A nail clipper's thumb lever, to be worked with wet fingers. It hangs in a hook on a pin and presses the upper jaw down.

Measure from the centre of the hook's seat. The pin is 4.2 mm thick, its axis 1 mm toward the mouth, its top 3.4 mm above the seat. The hook is a notch 2 mm wide with a round root, open on the side away from the mouth. The jaw's flat top lies 1.0 mm below the seat at rest and 2.9 mm below when the jaws are shut; its spring pushes up all the time.

Pressed close behind the pin, the jaw needs about 420 N for a tough nail. The thumb may give 60 N at most, and 80 N must do no harm.

For stowing, the lever flips over the pin's top, swings half a turn with the pin and lies along the body, between rims 14 mm apart at the front and 10.8 mm apart 72 mm away. There is room for 80 mm from the seat. Quantity: 500,000 a year.

420 N from 60 N asks for at least 7 to 1. I put the cam 6.0 to 6.6 mm behind the seat and the middle of the thumb grooves 60 mm out, which gives 9.1 to 1 at worst and about 46 N.

The lever is pressed from 1.8 mm C45 strip, then hardened and plated. A window and a front notch, both 4.5 mm wide, leave a crossbar that is coined to 1.8 mm round for the hook. The window reaches 4.5 mm behind the bar, so the pin's top passes through when the lever flips. Beside it, an 80 N pinch gives about 650 MPa nominal, with a higher peak at the window's rounded end.

The strip bends up 36.5° behind the window. The pad then starts some 35 mm above the seat, and closing takes about 12.5 mm of that. The cam is pressed into the bend as a rounded boat, so it rolls on the jaw without an edge.

The width tapers from 11.2 to 9.4 mm to lie between the rims. Nine grooves grip a wet thumb.

CAD program (FreeCAD, mm):

```python
"""Lever."""

import FreeCAD as App
import Part
from FreeCAD import Vector
from math import copysign, cos, degrees, radians, sin, sqrt, tan

GROOVE_R, GROOVE_DEPTH = 0.2, 0.08
LEVER_T, LEVER_W, TIP_W, TIP_CROWN, TIP_R, EDGE_ROUND = 1.8, 11.2, 9.4, 1.3, 2, 0.6
NOSE_L, NOSE_RISE, KNEE_ANGLE, KNEE_R = 4.8, 5, 36.5, 3.6
SHANK_L, PAD_DIP, DIP_R, PAD_R, PAD_ARC = 45.5, 13.5, 10, 54, 22
EAR_L, WINDOW_W, WINDOW_L, WINDOW_R = 2.2, 4.5, 4.5, 2.2
CAM_X, CAM_R, CAM_L, CAM_SLOPE = 6, 2.2, 4.2, 11
PAD_GROOVES, PAD_GROOVE_AT, PAD_GROOVE_PITCH = 9, 2, 1.5
KNEE = radians(KNEE_ANGLE)
SHANK = App.Placement(Vector(NOSE_L, 0, 0), App.Rotation(Vector(0, -1, 0), KNEE_ANGLE))
BAR_RISE = LEVER_T / 2 + (EAR_L - LEVER_T / 2) * sin(radians(NOSE_RISE))  # ears and cam both lie on the upper jaw


def arc(start, radius, turn):
    """The station (x, z, heading) reached from start along an arc; a positive turn climbs."""
    x, z, heading = start
    a, b = radians(heading), radians(heading + turn)
    r = copysign(radius, turn)
    return x + r * (sin(b) - sin(a)), z + r * (cos(a) - cos(b)), heading + turn


def beside(station, distance):
    """The point at a distance above (or below) a station, square to its heading."""
    x, z, heading = station
    return Vector(x - distance * sin(radians(heading)), 0, z + distance * cos(radians(heading)))


def lever_line():
    """The middle of the lever in side view: nose, shank, dip and thumb pad, with a station halfway along each arc."""
    nose = (LEVER_T / 2 - EAR_L, 0, 0)
    knee = (NOSE_L - KNEE_R * tan(KNEE / 2), 0, 0)
    end = (NOSE_L + SHANK_L * cos(KNEE), SHANK_L * sin(KNEE), KNEE_ANGLE)
    dip = arc(end, DIP_R, -PAD_DIP)
    return [
        nose,
        knee, arc(knee, KNEE_R, KNEE_ANGLE / 2), arc(knee, KNEE_R, KNEE_ANGLE),
        end, arc(end, DIP_R, -PAD_DIP / 2),
        dip, arc(dip, PAD_R, PAD_ARC / 2), arc(dip, PAD_R, PAD_ARC),
    ]


def face(curves):
    """The flat face bounded by a closed run of curves."""
    return Part.Face(Part.Wire([curve.toShape() for curve in curves]))


def boat(radius):
    """The cam's shape: round at both ends, and deepest at the knee."""
    rise, slope = radians(NOSE_RISE), KNEE_ANGLE + CAM_SLOPE
    height = CAM_R + LEVER_T - BAR_RISE
    centre = Vector(CAM_X * cos(rise) + height * sin(rise), 0, height * cos(rise) - CAM_X * sin(rise))
    d = radius / sqrt(2)
    stern, bow = Vector(-radius, 0, 0), Vector(CAM_L + radius, 0, 0)
    keel_start, keel_end = Vector(0, 0, -radius), Vector(CAM_L, 0, -radius)
    half = face([
        Part.Arc(stern, Vector(-d, 0, -d), keel_start),
        Part.LineSegment(keel_start, keel_end),
        Part.Arc(keel_end, Vector(CAM_L + d, 0, -d), bow),
        Part.LineSegment(bow, stern),
    ])
    hull = half.revolve(Vector(0, 0, 0), Vector(1, 0, 0), 360)
    hull.Placement = App.Placement(centre, App.Rotation(Vector(0, -1, 0), slope))
    return hull


line = lever_line()
pad = line[6]
tip = SHANK.inverse().multVec(Vector(line[-1][0], 0, line[-1][1])).x - 0.3
top = [beside(station, LEVER_T / 2) for station in line]
bottom = [beside(station, -LEVER_T / 2) for station in line]

tip_right = Vector(tip - TIP_CROWN, -TIP_W / 2, -10)
tip_left = Vector(tip - TIP_CROWN, TIP_W / 2, -10)
nose_left = Vector(-2 * NOSE_L, LEVER_W / 2, -10)
nose_right = Vector(-2 * NOSE_L, -LEVER_W / 2, -10)
plan = face([
    Part.Arc(tip_right, Vector(tip, 0, -10), tip_left),
    Part.LineSegment(tip_left, nose_left),
    Part.LineSegment(nose_left, nose_right),
    Part.LineSegment(nose_right, tip_right),
]).extrude(Vector(0, 0, 20))
corners = [e for e in plan.Edges if e.BoundBox.ZLength > 10 and e.BoundBox.XMin > 0]
plan = plan.makeFillet(TIP_R, corners)
plan.Placement = SHANK

side = face([
    Part.LineSegment(top[0], top[1]),
    Part.Arc(top[1], top[2], top[3]),
    Part.LineSegment(top[3], top[4]),
    Part.Arc(top[4], top[5], top[6]),
    Part.Arc(top[6], top[7], top[8]),
    Part.LineSegment(top[8], bottom[8]),
    Part.Arc(bottom[8], bottom[7], bottom[6]),
    Part.Arc(bottom[6], bottom[5], bottom[4]),
    Part.LineSegment(bottom[4], bottom[3]),
    Part.Arc(bottom[3], bottom[2], bottom[1]),
    Part.LineSegment(bottom[1], bottom[0]),
    Part.Arc(bottom[0], Vector(-EAR_L, 0, 0), top[0]),
])
lever = side.extrude(Vector(0, 2 * LEVER_W, 0)).translated(Vector(0, -LEVER_W, 0)).common(plan)
lever = lever.makeFillet(EDGE_ROUND, sorted(lever.Edges, key=lambda e: e.Length)[-4:])

above = Part.makeBox(40, 40, 40, Vector(-20, -20, 0))
above.Placement = SHANK
lever = lever.fuse(boat(CAM_R + LEVER_T).cut(above)).cut(boat(CAM_R))

window = Part.makeBox(2 * WINDOW_L, WINDOW_W, 10, Vector(-WINDOW_L, -WINDOW_W / 2, -5))
window = window.makeFillet(WINDOW_R, [e for e in window.Edges if e.BoundBox.ZLength > 5])
lever = lever.cut(window)
crossbar = Part.makeCylinder(LEVER_T / 2, WINDOW_W, Vector(0, -WINDOW_W / 2, 0), Vector(0, 1, 0))
lever = lever.fuse(crossbar).removeSplitter()

# fine lines coined across the pad, with a round root
grooves = []
for k in range(PAD_GROOVES):
    along = PAD_GROOVE_AT + k * PAD_GROOVE_PITCH
    middle = arc(pad, PAD_R, degrees(along / PAD_R))
    centre = beside(middle, LEVER_T / 2 + GROOVE_R - GROOVE_DEPTH)
    grooves.append(Part.makeCylinder(GROOVE_R, 24, centre - Vector(0, 12, 0), Vector(0, 1, 0)))
lever = lever.cut(grooves)

result = lever
Part.show(result)
```
